Job: the roof of a quadcopter body, carrying the battery and an action camera on top and a video transmitter underneath.

It lies on eight 3.5 mm posts with M2 threads. With x from the centre line and y aft from frame zero, they stand at (±12.75, -36), (±10, -1), (±10, 39.5) and (±10, 78). The action camera's mount shares the foremost posts and has two more M2 screws at (±10, -7). The transmitter has a 20 mm M2 square centred at (0, 59).

Two upright camera plates, 1.5 mm thick at x = ±10.8, locate in the roof by tabs 5 mm long at y = -24.5. The flight camera between them pivots at y = -28.5, 11 mm below the roof, and looks up by as much as 45°.

Loads at 9 g: battery 9.5 N at y = 18.3, action camera 4.5 N at y = -17.5. A 15 mm strap holds the battery and must shift fore and aft. Yearly need: 300, from stocked sheet.

The battery sits midway between posts 40.5 mm apart, so it bends the plate with 9.5 x 40.5 / 4 = 96 N mm. Beside the centre window and strap slots about 15 mm of width remains. At 1.5 mm thick that means 17 MPa, which phenolic laminate carries easily, so I don't go thicker.

The plate is routed from sheet. Its front splits into two legs that run out to the foremost posts. The mouth between them is 19.6 mm wide and leaves the view open when the flight camera is tilted up.

Each strap slot is 30 x 2.1 mm, which lets a 15 mm strap move by 15 mm. The slots for the upright plates are 1.6 mm wide with relieved corners, so the tabs enter fully and hold the plates upright. Four windows along the middle take out mass where no screw needs support.

CAD program (build123d, mm):

```python
"""Top plate."""

import math
from build123d import *

PLATE_T = 1.5                       # bottom plate, top plate, side plates, braces
M2_CLEAR = 2.2
SHEET_PLAY = 0.1                    # in all, along and across a slot in which a routed plate stands
CORNER = 1                          # inside corners of routed plates
RELIEF_R = 0.8                      # where the cutter runs on past the square corners of a slot
NOSE_POST = (12.75, -36)
FRONT_POST = (10, -1)
REAR_POST = (10, 39.5)
TAIL_POST = (10, 78)
MOUNT_BOLT = (10, -7)
STACK = 20                          # 20 x 20 M2 board pattern
VIDEO_Y = 59                        # video transmitter, under the top plate
VIDEO_BOLTS = [(STACK / 2, VIDEO_Y + way * STACK / 2) for way in (-1, 1)]
TAIL_W = 12.5
TAIL_Y = 80.7
TOP_OUTLINE = [(9.8, -27.7, 7.5), (9.8, -38.3, 2.2), (15, -38.3, 2.2), (14.6, -21, 20), (12.4, -6, 20),
               (12.4, 2, 3), (11.8, 4, 3), (11.8, 32, 2), (TAIL_W, 33.5, 2), (TAIL_W, TAIL_Y, 2.5), (8.6, TAIL_Y, 2), (6.6, 79.1, 1.5), (0, 81.9, 5)]
TOP_WINDOWS = [[(5, -23, 2), (5, -3.8, 1.5), (0, -1.7, 3)],
               [(3.6, 3, CORNER), (2.2, 18.5, 10), (3.6, 34.7, CORNER)],
               [(3.9, 38.5, CORNER), (6, 59.4, 1.2), (0, 61.8, 5)],
               [(0, 65.4, 5), (6.7, 62.8, CORNER), (5.8, 75.9, 1.2), (0, 78.2, 5)]]
STRAP_X, STRAP_Y, STRAP_L, STRAP_W = 8, 18.3, 30, 2.1   # slots for the battery strap
CAMERA_W = 20                       # micro camera with M2 side screws; one of 19 mm takes a washer a side
SIDE_X = (CAMERA_W + SHEET_PLAY + PLATE_T) / 2
TAB_Y, TAB_L = -24.5, 5
TAB_SLOT_W = PLATE_T + SHEET_PLAY


def pair(*stations):
    """Each station on the -x side and on the +x side."""
    return [(way * x, y) for x, y in stations for way in (-1, 1)]


def both(half):
    """A whole outline from its +x half."""
    return half + [(-x, y, r) for x, y, r in reversed(half) if x]


def rounded(corners):
    """A sketch of straight sides with a radius at each corner (x, y, radius)."""
    if sum(a[0] * b[1] - b[0] * a[1] for a, b in zip(corners, corners[1:] + corners[:1])) < 0:
        corners = corners[::-1]
    with BuildSketch() as shape:
        Polygon(*[corner[:2] for corner in corners], align=None)
        for x, y, radius in corners:
            if radius:
                fillet(shape.vertices().sort_by_distance((x, y, 0))[0], radius)
    return shape.sketch


def tab_slots():
    """Close slots for the side plates' tabs, with a dog-bone relief through each corner"""
    inset = RELIEF_R / math.sqrt(2)
    with BuildSketch() as slots:
        with Locations(*pair((SIDE_X, TAB_Y))):
            Rectangle(TAB_SLOT_W, TAB_L - 2 * inset)
            with GridLocations(0, TAB_L - 2 * inset, 1, 2):
                SlotCenterToCenter(TAB_SLOT_W - 2 * inset, 2 * RELIEF_R)
    return slots.sketch


with BuildPart() as piece:
    with BuildSketch():
        add(rounded(both(TOP_OUTLINE)))
        for window in TOP_WINDOWS:
            add(rounded(both(window)), mode=Mode.SUBTRACT)
        add(tab_slots(), mode=Mode.SUBTRACT)
        with Locations(*pair((STRAP_X, STRAP_Y))):
            SlotOverall(STRAP_L, STRAP_W, rotation=90, mode=Mode.SUBTRACT)
        with Locations(*pair(NOSE_POST, MOUNT_BOLT, FRONT_POST, REAR_POST, TAIL_POST, *VIDEO_BOLTS)):
            Circle(M2_CLEAR / 2, mode=Mode.SUBTRACT)
    extrude(amount=PLATE_T)

result = piece.part
```
